Three leads go from a robot's arm to its moving head in a free loop. The loop's fixed end has to be held, on the back of the actuator that swings the head.

Take the actuator's axis as origin. Its back face is 55 mm across, and a brake 39 mm in diameter stands 14 mm up from the middle. Two M3 threads, 7.5 mm deep, are free at (−16.3, ±16.3) mm. The leads run parallel to the axis at x = −33: 3 mm thick at y = −3, 2.5 mm at y = 2.5, and 4 mm at y = 8.5. They carry plugs at both ends.

The head sweeps ±90° and rolls ±180°, so the leads are flexed all day but pulled only lightly. Two a year are wanted.

The brake fills the middle of the face, so the clip becomes a crescent on one side of it, with a 39.6 mm bore that slips round the brake.

It is printed in PA12, 8 mm thick. That gives each lead a seat 8 mm long, and an M3 × 14 screw still enters the actuator by 6 mm of its 7.5.

The leads cannot be threaded through with their plugs on. Each hole opens outward through a throat 0.7 as wide as its lead, and the rubber is pushed in from behind.

The throats keep the leads from coming out sideways, but they don't hold them lengthwise: a hole of the lead's own diameter would have no squeeze, and the loop's end could creep through it. So each hole is 0.4 mm smaller than its lead: 2.6, 2.1 and 3.6 mm. The throats, at 2.1, 1.75 and 2.8 mm, are narrower still, and 3.15 mm of nylon remains between neighbouring holes.

Holding the leads 33 mm out keeps them clear of the actuator's 27.5 mm radius, so they can run down beside it. The outline narrows toward the leads, from 44 mm to 28 mm.

The part in CadQuery (millimetres):

```python
"""Wrist clip. Sits on the back of the yaw actuator, and holds the fixed end of the head's service loop."""

from math import cos, radians, sin
import cadquery as cq

CLEARANCE = {2: 2.4, 2.5: 2.9, 3: 3.4, 4: 4.5, 5: 5.5, 6: 6.6}
ELBOW_CABLES = {"elbow": (-16, 4), "wrist": (-8.5, 3), "gripper": (-3, 3), "palm camera": (2.5, 2.5), "depth camera": (8.5, 4)}  # place across the arm, and diameter
SERVO_PCD = 46
SERVO_BRAKE = (39, 14)
CLIP_X, CLIP_THICK = -33, 8
HEAD_LEADS = {"gripper": 22, "palm camera": 27.5, "depth camera": 33}
LEAD_SQUEEZE = 0.4  # off a lead's diameter, so that its hole holds it lengthwise


def circle_of(pcd, count, start=0):
    return [(pcd / 2 * cos(a), pcd / 2 * sin(a)) for a in (radians(start + 360 * k / count) for k in range(count))]


def mirrored(points):
    """An outline that is symmetric about X, from its upper half."""
    return [(x, -y) for x, y in points] + points[::-1]


def clip_screws():
    return circle_of(SERVO_PCD, 4, 45)[1:3]


def lead_throat(x, y, d, reach):
    """A hole that grips a lead, with a throat toward -X."""
    return (
        cq.Workplane("XY", origin=(x, y, 0))
        .circle((d - LEAD_SQUEEZE) / 2)
        .extrude(CLIP_THICK)
        .moveTo(-reach / 2, 0)
        .rect(reach, 0.7 * d)
        .extrude(CLIP_THICK)
    )


clip = (
    cq.Workplane("XY")
    .polyline(mirrored([(CLIP_X - 5, 14), (-20, 22), (-11, 22)]))
    .close()
    .extrude(CLIP_THICK)
    .edges("|Z")
    .fillet(2)
)
for name in HEAD_LEADS:
    y, d = ELBOW_CABLES[name]
    clip = clip.cut(lead_throat(CLIP_X, y, d, 8))

clip = clip.cut(cq.Workplane("XY").circle(SERVO_BRAKE[0] / 2 + 0.3).extrude(CLIP_THICK))

result = (
    clip.faces(">Z")
    .workplane(origin=(0, 0, 0))
    .pushPoints(clip_screws())
    .hole(CLEARANCE[3])
)
```
